People stop a warehouse vehicle by kicking its emergency button. The button sits in a plastic cup in a thin cover, and the cover must not take the blow.

- Datum: the chassis floor's top face and the plane 0.5 mm behind the cup's skirt. The button's axis is 44 mm above the floor.
- The skirt is a ring, 39.4 mm inside and 45.4 mm outside. The button's 22 mm body sticks out 20.5 mm behind the datum plane, and comes in from the front with the cover.
- Light channels lie 1 mm in front of that plane, on both sides of the cup.
- A scanner hangs 80 mm above the floor.
- Caster openings in the floor begin 72 mm to each side.
- The floor is 3 mm aluminium and can take pressed-in M4 nuts.
- Load: 500 N straight back on the button.
- One per vehicle, 100 a year.

A kick of 500 N at 44 mm height has to reach the floor, so an angle stands right behind the cup: 3 mm 5052-H32, laser-cut and bent once.

The upright is 120 mm wide and 68 mm high, below the scanner. A 32 mm hole lets the button's body through, and the cup's skirt lands wholly on metal round it. After 0.5 mm of give, the blow passes into the upright.

The foot carries the full 22 Nm as far as its screws. Beside their holes 111 × 3 mm is left, so it sees 132 MPa, against a yield of about 190. The foot runs 38 mm backward, the way the blow tips it. It therefore presses on its far end, and the two M4 screws, 17.5 mm ahead of that end, take about 630 N each.

The part in FreeCAD (millimetres):

```python
"""Stop backing. Stands behind the cup, and leads a kick on the stop button into the chassis. Origin at its heel."""

import math
import FreeCAD as App
import Part
from FreeCAD import Vector

BOTH = (-1, 1)
LENGTH = 700
NOSE = LENGTH / 2
THICK, THICK_R = 3, 4  # structural sheet and its inside bend radius
SEAM = 0.5
CLEAR = {3: 3.4, 4: 4.5, 5: 5.5, 6: 6.6, 8: 9}
COVER_T = 3
TAPE_T = 2
MIXING_GAP = 10
CHANNEL_BACK = 1.5
CHANNEL_DEPTH = MIXING_GAP + TAPE_T + CHANNEL_BACK
STOP_Z = 75
BACKING_W, BACKING_TOP, BACKING_FOOT, BACKING_BORE, BACKING_SCREW = 120, 99, 38, 32, (-312, 48)
BACKING_X = COVER_T + CHANNEL_DEPTH + 2 * SEAM - NOSE
FLOOR_Z = 28
FLOOR_TOP = FLOOR_Z + THICK


def bent(height, foot, width, thickness, radius):
    """Sheet bent to an L, with its heel at the origin and its width centred on y = 0."""
    y = -width / 2
    c = radius + thickness  # centre of the bend, and its outside radius
    outer_mid = c - c * math.sqrt(0.5)
    inner_mid = c - radius * math.sqrt(0.5)
    a, b = Vector(0, y, height), Vector(0, y, c)
    d, e = Vector(c, y, 0), Vector(foot, y, 0)
    f, g = Vector(foot, y, thickness), Vector(c, y, thickness)
    h, i = Vector(thickness, y, c), Vector(thickness, y, height)
    section = Part.Wire([
        Part.LineSegment(a, b).toShape(),
        Part.Arc(b, Vector(outer_mid, y, outer_mid), d).toShape(),
        Part.LineSegment(d, e).toShape(),
        Part.LineSegment(e, f).toShape(),
        Part.LineSegment(f, g).toShape(),
        Part.Arc(g, Vector(inner_mid, y, inner_mid), h).toShape(),
        Part.LineSegment(h, i).toShape(),
        Part.LineSegment(i, a).toShape(),
    ])
    return Part.Face(section).extrude(Vector(0, width, 0))


BACKING_SCREW_SPOTS = [(BACKING_SCREW[0], s * BACKING_SCREW[1]) for s in BOTH]

backing = bent(BACKING_TOP - FLOOR_TOP, BACKING_FOOT, BACKING_W, THICK, THICK_R)
holes = [Part.makeCylinder(BACKING_BORE / 2, THICK + 2, Vector(-1, 0, STOP_Z - FLOOR_TOP), Vector(1, 0, 0))]
for x, y in BACKING_SCREW_SPOTS:
    holes.append(Part.makeCylinder(CLEAR[4] / 2, THICK + 2, Vector(x - BACKING_X, y, -1)))
backing = backing.cut(holes)

result = backing
Part.show(result)
```
